This plate closes the underside of a robot's hip and steadies the foot of the servo that hangs in it. The servo's upright axis is the datum. Its 12 mm stub passes down through the plate and pushes sideways with up to 225 N when a limb stalls. Two upright plates, 3 mm thick, stand with their middles 20 mm either side of the axis. Each has two tabs on its lower edge, 10 mm wide, at 5.5 and 30.5 mm inboard, and takes M3 screws at 7 mm outboard and 43 mm inboard. A 44 mm disc turns about the axis, 8 mm below those edges. Sand and salt water wash through the hip. Twenty a year.

The job is a sideways one: hold the stub in line while the limb pushes on it. A flat plate is stiffest in just that direction, so 3 mm phenolic laminate does it. The stub's hole is 12.2 mm, 0.1 mm clear all round, and sees 225 / (12 × 3) = 6 MPa.

Four slots, 0.2 mm over the tabs, carry the force into the uprights, and four screws only keep the joint shut. The slots' corners are relieved for the round cutter. Plate and screw heads together take 6 of the 8 mm above the turning disc.

The outline is 72 × 50 mm with rounded corners, which leaves about 3 mm outside the slots. Sand would collect on a closed floor, so a 20 mm hole 30 mm inboard lets it fall out. Routing cuts all of this from sheet in one setting.

CAD program (OpenSCAD, mm):

```openscad
// Hip bottom plate.

$fn = 96;

PLATE = 3;
BOLT_HOLE = 3.2;
SLOT_PLAY = 0.2;
RELIEF = 0.8;  // dog-bones for a cutter of 1.5
RELIEF_IN = 0.55;
HIDDEN_JOINT = [[-25, 25], [-12.5, 12.5], 10];  // screws, places, width
BULKHEAD_Y = 20;
HIP_PLATE_HALF = 25;
HIP_JOINT_X = -18;
HIP_BOTTOM_X = [-52, 20];
HIP_CORNER = 6;
STUB_BOSS = 12;
SAND_HOLE_X = -30;
SAND_HOLE_R = 10;

// The slots and screw holes that take an edge lying along x.
module face_cuts(joint, thickness = PLATE) {
    screws = joint[0];
    places = joint[1];
    long = joint[2] + SLOT_PLAY;
    high = thickness + SLOT_PLAY;

    for (at = places)
        translate([at, 0]) {
            square([long, high], center = true);
            for (x = [-1, 1], y = [-1, 1])
                translate([x * (long / 2 - RELIEF_IN), y * (high / 2 - RELIEF_IN)])
                    circle(r = RELIEF);
        }
    for (at = screws)
        translate([at, 0])
            circle(d = BOLT_HOLE);
}

module outline() {
    difference() {
        offset(r = HIP_CORNER)
            offset(delta = -HIP_CORNER)
                translate([HIP_BOTTOM_X[0], -HIP_PLATE_HALF])
                    square([HIP_BOTTOM_X[1] - HIP_BOTTOM_X[0], 2 * HIP_PLATE_HALF]);
        circle(d = STUB_BOSS + SLOT_PLAY);
        translate([SAND_HOLE_X, 0])
            circle(r = SAND_HOLE_R);  // lets the sand out
    }
}

// A flat plate about its middle plane.
linear_extrude(height = PLATE, center = true)
    difference() {
        outline();
        for (side = [1, -1])
            translate([HIP_JOINT_X, side * BULKHEAD_Y])
                face_cuts(HIDDEN_JOINT);
    }
```
